A burette's piston is driven by this upright screw. Measured from the top of its upper bearing, two 626 bearings (6 mm bore) fill the space down to -12 mm, a spacer follows to -18 and a belt pulley to -34, driven 1:1 by the motor and fixed by a set screw at -21.5; an M6 lock nut, 7 mm high, holds the stack from below. The travelling nut works between 20 and 98 mm, plus 1 mm overrun at each end. The screw must give 150 N from 0.13 N m even when poorly greased, move at most 0.01 mm per 1.8 degree motor step, and hold its place without current. Stall force can reach 250 N, and speed 180 rpm. Titrant vapour is about. Two go into each instrument, so 400 are made a year.

Fine steps and self-locking call for a small lead. M8 x 1 moves 0.005 mm per step, and its slope of 0.043 is below even a well-greased friction of 0.08, so it can't run back. With friction at 0.15 it still gives 130 / (3.675 x 0.218) = 162 N before belt losses.

Vapour asks for stainless steel; 303 cuts a clean thread. The long thread is turned first, between collet and centre, then the journal.

A 9.5 mm collar, 3 mm long, sets the dosing thrust on the upper bearing's inner ring: 250 N on 43 mm² is 6 MPa. The thread runs from 9 to 104 mm, beyond the nut at both ends. The 6 mm journal reaches to -43 mm, with 11 mm of M6 thread for the lock nut. A flat 0.5 mm deep takes the pulley's set screw, so that its burr can't jam the pulley.

CAD program (FreeCAD, mm):

```python
"""Lead screw."""

import FreeCAD as App
import Part
from FreeCAD import Vector

CENTRE_D, CENTRE_DEEP = 2.5, 2.17  # 60 degree centre hole
B626_BORE = 6
PULLEY_HUB_L = 7
DECK_Z = 36
DECK_THICK = 16
SCREW_PULLEY_Z = 34
SCREW_D = 8
SCREW_Z = (9, 156)
SCREW_COLLAR = 9.5
SCREW_FLAT = (0.5, 6)
DECK_TOP = DECK_Z + DECK_THICK


def spin(profile):
    """Revolves a closed outline of (diameter, z) about Z."""
    points = [Vector(d / 2, 0, z) for d, z in profile]
    face = Part.Face(Part.makePolygon(points + points[:1]))
    return face.revolve(Vector(0, 0, 0), Vector(0, 0, 1), 360)


def block(xs, ys, zs):
    return Part.makeBox(xs[1] - xs[0], ys[1] - ys[0], zs[1] - zs[0], Vector(xs[0], ys[0], zs[0]))


SCREW_ENDS = [z - DECK_TOP for z in SCREW_Z]
SCREW_COLLAR_L = 3
SCREW_OUTSIDE = [(B626_BORE - 1.4, SCREW_ENDS[0]), (B626_BORE, SCREW_ENDS[0] + 0.7), (B626_BORE, 0), (SCREW_COLLAR, 0), (SCREW_COLLAR, SCREW_COLLAR_L),
                 (SCREW_D, SCREW_COLLAR_L), (SCREW_D, SCREW_ENDS[1] - 0.7), (SCREW_D - 1.4, SCREW_ENDS[1])]
FLAT_X, FLAT_Z = B626_BORE / 2 - SCREW_FLAT[0], [SCREW_PULLEY_Z - PULLEY_HUB_L / 2 - DECK_TOP + end * SCREW_FLAT[1] / 2 for end in (-1, 1)]

part = spin([(0, SCREW_ENDS[0] + CENTRE_DEEP), (CENTRE_D, SCREW_ENDS[0]), *SCREW_OUTSIDE, (CENTRE_D, SCREW_ENDS[1]), (0, SCREW_ENDS[1] - CENTRE_DEEP)])
part = part.cut(block((FLAT_X, SCREW_D), (-SCREW_D, SCREW_D), FLAT_Z))

result = part
Part.show(result)
```
